This part stands on ten rubber pads, 3 mm thick, under a mobile CT scanner. It carries all of it, about 1,000 kg, and a patient of up to 180 kg. Datum: the floor under the table column; x across, y along, z up.

- Column foot: Ø450 at the origin, z 24; seven M10 on radius 200 at 0, 65, 115, 180, 245, 270 and 295°.
- Two profile rails, 23 wide: x ±156, z 140, y 378 to 1,818, M6 every 60 from y 408. One needs a side reference.
- Castors at x ±247, y 560 and 1,560, which sweep a radius of 64 as they swivel, and drop to the floor. Each jack's foot, at z 24, takes four M10, ±27 across and 165 and 203 from the castor toward the nearer end, on a line turned 8° inward. Its guide and slide, up to 56 wide, reach down through the floor as far as 142 from the castor.
- Ball screw at x −92, z 100. Its blocks, 76 wide, stand at z 64; M8 at x −122 and −62, y 347, 1,542 and 1,618.
- A drive wheel unit drops through at x −46 to 32, y 999 to 1,240.
- End stops: Ø12 pins at x ±156, y 366 and 1,830, 28 deep. Limit switches: M8 × 1 through the left wall, y 388 and 1,448, z 112.
- Drive bay at the far end, behind a low dam: its tray on M5 at x ±118, y 1,828 and 1,924, z 36; its lid on M6 at x 0 and ±100, y 1,958, z 140.
- Far end wall, z 108: mains inlet and data socket, Ø24, at x 100 and −40; fuse holders, M12 × 1, at x 40 and 65.
- Cables: a guard on six M5 inside the right wall, z 118; six M5 for ties in the floor; an M5 earth screw at x 115, y 1,778, z 34. Leads pass to the jacks through Ø14 in both walls, y 385 and 1,735, z 50, and to the column through Ø20 in the near end wall, x 60, z 42.
- Router: 2.5 × 1.25 m. Sixty a year.

The part is a long trough with many seats that must agree. At 60 a year a sand casting in A356 repays its pattern, and the router then cuts the seats in one holding. The sideways holes in the walls are drilled afterwards in a jig; those for the cable guard, inside the trough, need an angle drill. The column's Ø20 hole lies only 42 − 26 = 16 mm above the floor, which runs on for 560 mm in front of it, so it takes a hole saw on a slim 600 mm extension.

The two side walls stand right under the rails and are about 40 mm thick at the top, so rail load goes straight down. The trough between them holds the ball screw. The floor is 23 mm thick. Between y 452 and 1,668 it is cut back to x ±181, which lets the castors swivel and drop beside the walls. They clear this edge by 247 − 64 − 181 = 2 mm. A sand casting of this size can stray by as much, so the router trims the edge to x ±181 as well. Each jack's four screws, 33 mm from their middle, have 0.5 mm of play; at the castor, 184 mm away, that makes 0.5 × 184 / 33 = 2.8 mm. So each jack is set with its castor lowered and swung toward the edge, and only then tightened.

Column and jack seats are cut 2 mm below the cast floor, and the screw's plinths are skimmed by the same amount, so these seats are all machined metal. A shoulder 3 mm high at x 167.5 locates the right rail; the left is set from it. A window of 108 × 304 mm lets the drive wheel through. The walls have 1.5° of draft for the pattern.

The model, in build123d:

```python
"""Base."""

import math
from build123d import *

THREAD = {3: (0.5, 2.5, 3.4), 4: (0.7, 3.3, 4.5), 5: (0.8, 4.2, 5.5), 6: (1, 5, 6.6), 8: (1.25, 6.8, 9), 10: (1.5, 8.5, 11), 12: (1.75, 10.2, 13.5), 16: (2, 14, 17.5)}
DRAFT = 1.5  # castings
FOOT_T, FLOOR_Z, SEAT_Z = 3, 26, 140  # floor pads, top of the floor, rail seat
NOSE_R, BASE_END, BASE_CORNER = 275, 1975, 70
TROUGH_START, TROUGH_IN, TROUGH_OUT, END_WALL, TROUGH_CORNER = 290, 136, 179, 30, 15
WAIST = (452, 1668)  # the floor is cut back between these for the castors
SKIM = 2  # cut off the cast floor and the plinths to make seats
WHEEL_WINDOW = (108, 304)  # the drive wheel drops through it, and the trough drains
PAD_D = 450
PAD_SCREW_R = 200
RAIL_X, RAIL_START, RAIL_L, RAIL_PITCH = 156, 378, 1440, 60
RAIL_W = 23
DATUM_H = 3  # the right rail is set against a shoulder, and the left one from it
BLOCK_L = 84
BLOCK_Y = 160
STOP_D = 12
STOP_SLEEVE_D = 24
SCAN_STOP = (60, 32)
BAY_Y = 1876
BAY_TRAY = (250, 124)
BAY_Z = 36
TRAY_T = 3
BAY_LID, LIMIT_Z, LIMIT_MARGIN = (286, 172), 112, 8  # a limit switch trips so far ahead of its stop
DAM_W = 12
DAM_Z = 47
GUARD_GAP = 2
LOOP_GUARD = (44, 34)
LOOP_GUARD_SCREWS = 6
LOOP_GUARD_PITCH = 280
INLET_X = 100
INLET_Z = 108
INLET_D = 24
FUSE_XS = (35, 60)
DATA_X = -40
CASTOR_X, CASTOR_YS, CASTOR_SKEW = 247, (560, 1560), 8
JACK_Y = 115
JACK_NOTCH = (64, 32)
RING_Y = 1140
SCREW_X = -92
SCREW_Z = 100
SCREW_START = 360
SCREW_L = 1170
PLINTH_Z, SUPPORT_W = 64, 76
SUPPORT_L = 26
HOUSING_L = 120
NUT_Y = -200
NUT_BRACKET = (54, 40, 33)
TIE_HEAD = (5.6, 10.6, 8)
TIE_EYE = (5.3, 1.9)
LOOP_LANES = (97.5, 104.5, 113.5, 120.5, 125.5)
FLOOR_LANES = (60.5, 67, 74, 79.5)
LOOP_START = 1100
TIE_WIDTHS = {"Loop tie": 33.2, "Lane tie": 24.2, "Lead tie": 10}
EARTH_BOSS_H = 8
UP = (0, 0, 1)
RIGHT = (1, 0, 0)
LEFT = (-1, 0, 0)
BACK = (0, 1, 0)
FRONT = (0, -1, 0)
LOW, HIGH = (Align.CENTER, Align.CENTER, Align.MIN), (Align.CENTER, Align.CENTER, Align.MAX)
CUT = Mode.SUBTRACT
HERE = Location()


def sin(a):
    return math.sin(math.radians(a))


def cos(a):
    return math.cos(math.radians(a))


def tan(a):
    return math.tan(math.radians(a))


def both(v):
    return (-v, v)


def span(size, middle=0):
    return (middle - size / 2, middle + size / 2)


def spot(x, y, z, way=UP):
    return Location(Plane((x, y, z), z_dir=way))


def grid(xs, ys, z, way=UP):
    return [spot(x, y, z, way) for x in xs for y in ys]


def polar(r, angles, z, way=UP, x=0, y=0):
    return [spot(x + r * cos(a), y + r * sin(a), z, way) for a in angles]


def on(frames, places):
    return [f * p for f in frames for p in places]


def raised(places, by):
    return on(places, [Pos(0, 0, by)])


def box(xs, ys, zs, r=0, mode=Mode.ADD, at=HERE):
    """A block between limits, its upright corners rounded by r."""
    with BuildSketch(Plane(at * Pos(sum(xs) / 2, sum(ys) / 2, min(zs)))) as plan:
        RectangleRounded(abs(xs[1] - xs[0]), abs(ys[1] - ys[0]), r) if r else Rectangle(abs(xs[1] - xs[0]), abs(ys[1] - ys[0]))
    extrude(plan.sketch, abs(zs[1] - zs[0]), mode=mode)


def turned(points, at=HERE, mode=Mode.ADD, arc=360):
    """A body of revolution about z from its (r, z) outline."""
    with BuildSketch(Plane(at * Location(Plane.XZ))) as half:
        Polygon(*points, align=None)
    revolve(half.sketch, Axis(at.position, Plane(at).z_dir), arc, mode=mode)


def hole(d, depth, places, above=0):
    with Locations(*raised(places, above)):
        Cylinder(d / 2, depth + above, align=HIGH, mode=CUT)


def drilled(d, depth, places):
    """A blind hole with the drill's point."""
    for at in places:
        turned([(0, 0), (d / 2, 0), (d / 2, -depth), (0, -depth - 0.3 * d)], at, CUT)


def tapped(m, depth, places, blind=True, above=0):
    hole(m, depth, places, above)
    if blind:
        hole(THREAD[m][1], depth + 3 * THREAD[m][0], places)


CASTORS = [Pos(s * CASTOR_X, y, 0) * Rot(0, 0, turn) for y, turn, s in zip(sorted(CASTOR_YS * 2), (0, 0, 180, 180), (1, -1, -1, 1))]
SKEWS = [Rot(0, 0, s * CASTOR_SKEW) for s in (-1, 1, -1, 1)]
JACKS = [c * s for c, s in zip(CASTORS, SKEWS)]
SCREW_AXIS = Location(Plane((SCREW_X, SCREW_START + SCREW_L, SCREW_Z), RIGHT, BACK))  # from the driven shoulder toward the motor, y down
FREE_END = Location(Plane((SCREW_X, SCREW_START, SCREW_Z), LEFT, FRONT))
SEAT_LOW = FLOOR_Z - SKIM
RAIL_END = RAIL_START + RAIL_L
RAIL_HOLES = grid(both(RAIL_X), [RAIL_START + RAIL_PITCH * (k + 0.5) for k in range(RAIL_L // RAIL_PITCH)], SEAT_Z)
SCAN_RANGE = (RAIL_START + BLOCK_Y + BLOCK_L / 2 - RING_Y, RAIL_END - BLOCK_Y - BLOCK_L / 2 - RING_Y)
SCAN_STOPS = grid(both(RAIL_X), (RAIL_START - STOP_SLEEVE_D / 2, RAIL_END + STOP_SLEEVE_D / 2), SEAT_Z)
PAD_HOLES = polar(PAD_SCREW_R, (0, 65, 115, 180, 245, 270, 295), SEAT_LOW)
JACK_FOOT = grid(both(27), (-JACK_Y - 50, -JACK_Y - 88), SEAT_LOW)
SUPPORT_FOOT = [spot(x, SCREW_Z - PLINTH_Z, SUPPORT_L / 2, FRONT) for x in both(SUPPORT_W / 2 - 8)]
HOUSING_FOOT = [spot(x, SCREW_Z - PLINTH_Z, z, FRONT) for x in both(SUPPORT_W / 2 - 8) for z in (12, HOUSING_L - 32)]
BAY = Pos(0, BAY_Y, BAY_Z)
BAY_HOLES = grid(both(BAY_TRAY[0] / 2 - 7), both(BAY_TRAY[1] / 2 - 14), 0)
INLET = Location(Plane((INLET_X, BASE_END - 2 - (INLET_Z - FLOOR_Z + 1) * tan(DRAFT), INLET_Z), LEFT, (0, cos(DRAFT), sin(DRAFT))))
INLET_HOLES = [Pos(s * 9.5, s * 12, 0) for s in both(1)]  # D-size chassis connector
FUSE_HOLES = on([INLET], grid(FUSE_XS, [0], 0))
DATA_SOCKET = INLET * Pos(INLET_X - DATA_X, 0, 0)
BAY_FRONT = BASE_END - 6 - BAY_LID[1]
GUARD_YS = (TROUGH_START + END_WALL - 1, BAY_FRONT - GUARD_GAP)
SUPPORT_HOLES = on([FREE_END], SUPPORT_FOOT) + on([SCREW_AXIS], HOUSING_FOOT)
LOOP_GUARD_AT = Pos(TROUGH_IN, 0, SEAT_Z) * Rot(0, DRAFT, 0) * Pos(0, 0, GUARD_GAP)  # on the drafted wall, at the guard's outer corner
LOOP_GUARD_HOLES = [spot(0, sum(GUARD_YS) / 2 + (k - (LOOP_GUARD_SCREWS - 1) / 2) * LOOP_GUARD_PITCH, 10 - LOOP_GUARD[1], LEFT) for k in range(LOOP_GUARD_SCREWS)]
BAY_LID_HOLES = grid((-100, 0, 100), [BASE_END - END_WALL / 2 - 2], SEAT_Z)
LIMIT_HOLES = [spot(-TROUGH_IN, RING_Y + NUT_Y + y, LIMIT_Z, RIGHT) for y in (SCAN_RANGE[0] + LIMIT_MARGIN, SCAN_RANGE[1] + NUT_BRACKET[1] - LIMIT_MARGIN)]
JACK_LEADS = [spot(s * TROUGH_OUT, y, 50, (s, 0, 0)) for y in (TROUGH_START + 95, sum(CASTOR_YS) - TROUGH_START - 95) for s in (1, -1)]
BASE_EARTH = Pos(115, 1778, FLOOR_Z + EARTH_BOSS_H) * Rot(0, 0, 180)
TIE_REACH = TIE_HEAD[0] + TIE_EYE[0]


def tie_eye(name, middle):
    """The eye of a tie whose cables pass a place along its y."""
    return middle * Pos(-TIE_WIDTHS[name] / 2 - TIE_REACH, 0, 0)


LOOP_X, FLOOR_X = (LOOP_LANES[0] + LOOP_LANES[-1]) / 2, (FLOOR_LANES[0] + FLOOR_LANES[-1]) / 2 - 0.75
LOOP_EYES = [tie_eye("Loop tie", Pos(LOOP_X, y, FLOOR_Z)) for y in (LOOP_START, 1500)]
FLOOR_EYES = [tie_eye("Lane tie", Pos(FLOOR_X, y, FLOOR_Z)) for y in (600, 970, 1320, 1600)]


def drafted(plan, z0, z1, angle=DRAFT):
    """A plan raised from z0 to z1 with its sides leaning in."""
    return extrude(Plane.XY.offset(z0) * plan, z1 - z0, taper=angle, mode=Mode.PRIVATE)


def plinths():
    """Plans of the cast steps under the ball screw's two ends."""
    ends = ((TROUGH_START + 10, SCREW_START + 6), (SCREW_START + SCREW_L - 8, SCREW_START + SCREW_L + HOUSING_L + 6))
    return [((-TROUGH_IN - 10, SCREW_X + SUPPORT_W / 2 + 3), ys) for ys in ends]


def base_casting(stock=0):
    with BuildSketch() as floor:
        Circle(NOSE_R)
        with Locations((0, BASE_END / 2)):
            Rectangle(2 * NOSE_R, BASE_END)
        fillet(floor.vertices().group_by(Axis.Y)[-1], BASE_CORNER)
        with Locations(*[(s * (TROUGH_OUT + 2 + 100), sum(WAIST) / 2) for s in both(1)]):
            RectangleRounded(200, WAIST[1] - WAIST[0], 20, mode=CUT)
    with BuildSketch() as walls:
        with Locations((0, (TROUGH_START + BASE_END - 2) / 2)):
            RectangleRounded(2 * TROUGH_OUT, BASE_END - 2 - TROUGH_START, 30)
    with BuildSketch() as room:
        with Locations((0, (TROUGH_START + BASE_END - 2) / 2)):
            RectangleRounded(2 * TROUGH_IN, BASE_END - 2 - TROUGH_START - 2 * END_WALL + 6, TROUGH_CORNER)
    with BuildPart() as base:
        add(drafted(floor.sketch, FOOT_T, FLOOR_Z, 4))
        add(drafted(walls.sketch, FLOOR_Z - 1, SEAT_Z + stock))
        extrude(Plane.XY.offset(SEAT_Z) * room.sketch, FLOOR_Z - SEAT_Z, taper=DRAFT, mode=CUT)
        fillet([e for e in base.edges() if abs(e.center().Z - FLOOR_Z) < 0.01 and abs(e.center().X) < TROUGH_IN and TROUGH_START + 10 < e.center().Y < BASE_END - 10], 4)
        if stock:
            extrude(Plane.XY.offset(SEAT_Z) * room.sketch, stock, taper=-DRAFT, mode=CUT)
        for xs, ys in plinths():
            with BuildSketch() as plan:
                with Locations((sum(xs) / 2, sum(ys) / 2)):
                    RectangleRounded(xs[1] - xs[0], ys[1] - ys[0], 8)
            add(drafted(plan.sketch, FLOOR_Z - 1, PLINTH_Z + SKIM))
        with Locations(*raised(on([BAY], BAY_HOLES), FLOOR_Z - 1 - BAY_Z)):
            Cone(11, 9, BAY_Z - FLOOR_Z + 1, align=LOW)
        with Locations(BASE_EARTH):
            Cone(10, 8, EARTH_BOSS_H + 1, align=HIGH)
        add(Pos(0, BAY_FRONT + TRAY_T / 2) * drafted(rounded(2 * TROUGH_IN + 20, DAM_W, 2), FLOOR_Z - 1, DAM_Z, 3))
    return base.part


def jack_seat():
    return both(38), (-JACK_Y - 104, -JACK_Y + 12)


def jack_notch():
    return span(JACK_NOTCH[0]), (-JACK_Y - JACK_NOTCH[1], -JACK_Y + 30)


def plinth_seats():
    xs = (SCREW_X - SUPPORT_W / 2 - 1, SCREW_X + SUPPORT_W / 2 + 16)
    return [(xs, (SCREW_START - SUPPORT_L - 12, SCREW_START + 18)), (xs, (SCREW_START + SCREW_L - 20, SCREW_START + SCREW_L + HOUSING_L + 18))]


WINDOW_PLAN = span(WHEEL_WINDOW[0]), span(WHEEL_WINDOW[1], RING_Y - 2)
DATUM_PLAN = (RAIL_X + RAIL_W / 2, TROUGH_OUT + 10), (RAIL_START + 10, RAIL_END - 10)


def rounded(w, h, r):
    with BuildSketch() as plan:
        RectangleRounded(w, h, r)
    return plan.sketch


with BuildPart() as base:
    add(base_casting(DATUM_H))
    with BuildSketch(Plane.XY.offset(SEAT_Z)) as seats:
        Rectangle(2 * NOSE_R, 2 * BASE_END)
        with Locations(tuple(sum(limits) / 2 for limits in DATUM_PLAN)):
            Rectangle(*[high - low for low, high in DATUM_PLAN], mode=CUT)
    extrude(seats.sketch, 2 * DATUM_H, mode=CUT)
    hole(PAD_D + 2, SKIM, [Pos(0, 0, FLOOR_Z)])
    for at in JACKS:
        box(*jack_seat(), (SEAT_LOW, FLOOR_Z + 1), 11, CUT, at)
        box(*jack_notch(), (0, FLOOR_Z + 1), 11, CUT, at)
    for plan in plinth_seats():
        box(*plan, (PLINTH_Z, PLINTH_Z + 2 * SKIM), 11, CUT)
    box(*WINDOW_PLAN, (0, FLOOR_Z + 1), 16, CUT)
    tapped(6, 16, RAIL_HOLES + BAY_LID_HOLES)
    drilled(STOP_D, SCAN_STOP[0] - SCAN_STOP[1] + 3, SCAN_STOPS)
    tapped(10, SEAT_LOW, PAD_HOLES, blind=False)
    tapped(10, SEAT_LOW, on(JACKS, JACK_FOOT), blind=False)
    tapped(8, 24, SUPPORT_HOLES)
    tapped(5, 11, on([LOOP_GUARD_AT], LOOP_GUARD_HOLES))
    tapped(5, 12, on([BAY], BAY_HOLES))
    tapped(5, 10, LOOP_EYES + FLOOR_EYES + [BASE_EARTH])
    tapped(8, TROUGH_OUT - TROUGH_IN, LIMIT_HOLES, blind=False, above=2)
    hole(14, TROUGH_OUT - TROUGH_IN + 4, JACK_LEADS, above=1)
    hole(INLET_D, END_WALL, [INLET, DATA_SOCKET])
    tapped(12, END_WALL, FUSE_HOLES, blind=False)
    tapped(3, 10, on([INLET, DATA_SOCKET], INLET_HOLES))
    hole(20, END_WALL + 2, [spot(60, TROUGH_START, 42, FRONT)])  # the column's lead

result = base.part
```
